The friction disc of a small brake must turn with the motor's shaft yet slide along it, and this piece is the link. From a shoulder on the shaft as datum, the seat runs from 0.8 to 5.6 mm, 8.3 mm in diameter with one flat, 3.85 mm from the axis. The disc is pressed phenolic; its bore will be cut to suit this piece, and lies from 0.9 to 5.7 mm behind the shoulder inside a boss of 17.2 mm diameter. The disc arrives from the rear during assembly, and an armature begins 6.4 mm behind the shoulder. It carries up to 0.46 N·m, in both directions, with little free play, dry and at up to 130 °C. Allow for 20,000 a year.

Phenolic wears if it is loaded on a few edges, so the torque is spread over twelve straight-flanked teeth, 11.8 mm at the root and 13.4 mm at the tip. At 6.3 mm mean radius, 0.46 N·m is 73 N. Over twelve flanks about 4.2 mm long and 0.65 mm high that is 2.2 MPa.

Teeth and a flatted bore are costly to cut, but a powder press forms both in one stroke. Sintered steel is therefore the choice at 20,000 a year.

The bore is 8.4 mm with its flat at 3.9 mm, which leaves 0.05 mm a side for adhesive. The bond alone would see 0.46 N·m / 4.15 mm = 111 N on about 125 mm², or 0.9 MPa, and the flat backs it up. The wall under the teeth is 1.7 mm.

It is 6.1 mm long, so it ends 0.3 mm short of the armature. The rear ends of the teeth have a 0.5 mm lead-in for the arriving disc.

CAD program (FreeCAD, mm):

```python
"""Brake hub."""

from math import acos, cos, pi, radians, sin, tan
import FreeCAD as App
import Part
from FreeCAD import Vector

PUNCH_LAND = 0.2  # the flat beside a sintered chamfer
HUB_BORE = 8.4
BOND = 0.1
FLAT_R = 3.85
SPLINES, SPLINE_ROOT, SPLINE_TIP, SPLINE_FLANK = 12, 11.8, 13.4, 30  # the last is the angle between a tooth's flanks
SPLINE_LEAD = 0.5
HUB_L = 6.1


def flatted_bore(d):
    """A sintered bore that takes the shaft's flat."""
    flat = Part.makeBox(d, d, HUB_L, Vector(FLAT_R + BOND / 2, -d / 2, 0))
    return Part.makeCylinder(d / 2, HUB_L).cut(flat)


def pressed_mouth(d):
    """The lead-in that a punch forms at z = 0 of such a bore."""
    return Part.makeCone(d / 2 + 2 * PUNCH_LAND, d / 2 + PUNCH_LAND, PUNCH_LAND)


def polar(r, angle):
    """The point at a radius and an angle in radians, at z = 0."""
    return Vector(r * cos(angle), r * sin(angle), 0)


def spline(play=0, clear=0):
    """The brake hub's straight-flanked teeth; with play and clearance, the disc's bore."""
    pitch, root, tip = (SPLINE_ROOT + SPLINE_TIP) / 4, (SPLINE_ROOT + clear) / 2, (SPLINE_TIP + clear) / 2
    half = pitch * tan(radians(90 / SPLINES)) + play / 2
    slope = radians(SPLINE_FLANK / 2)
    # distance from the axis to the line of a flank, then half a tooth's angle at root and tip
    reach = (half + pitch * tan(slope)) * cos(slope)
    at_root, at_tip = [pi / 2 - slope - acos(reach / r) for r in (root, tip)]
    step = 2 * pi / SPLINES
    edges = []
    for i in range(SPLINES):
        a = i * step
        start, end = polar(root, a - at_root), polar(root, a + at_root)
        low, high = polar(tip, a - at_tip), polar(tip, a + at_tip)
        edges += [
            Part.LineSegment(start, low).toShape(),
            Part.Arc(low, polar(tip, a), high).toShape(),
            Part.LineSegment(high, end).toShape(),
            Part.Arc(end, polar(root, a + step / 2), polar(root, a + step - at_root)).toShape(),
        ]
    return Part.Face(Part.Wire(edges))


tip, lead = SPLINE_TIP / 2, HUB_L - SPLINE_LEAD
hub = spline().extrude(Vector(0, 0, HUB_L))

# the lead-in on the teeth, turned so that its seam lies between two of them
ring = Part.makeCylinder(tip + 1, SPLINE_LEAD, Vector(0, 0, lead))
ring = ring.cut(Part.makeCone(tip - PUNCH_LAND, tip - PUNCH_LAND - SPLINE_LEAD, SPLINE_LEAD, Vector(0, 0, lead)))
hub = hub.cut(ring.rotated(Vector(0, 0, 0), Vector(0, 0, 1), 180 / SPLINES))

hub = hub.cut(flatted_bore(HUB_BORE))
hub = hub.cut(pressed_mouth(HUB_BORE))

result = hub
Part.show(result)
```
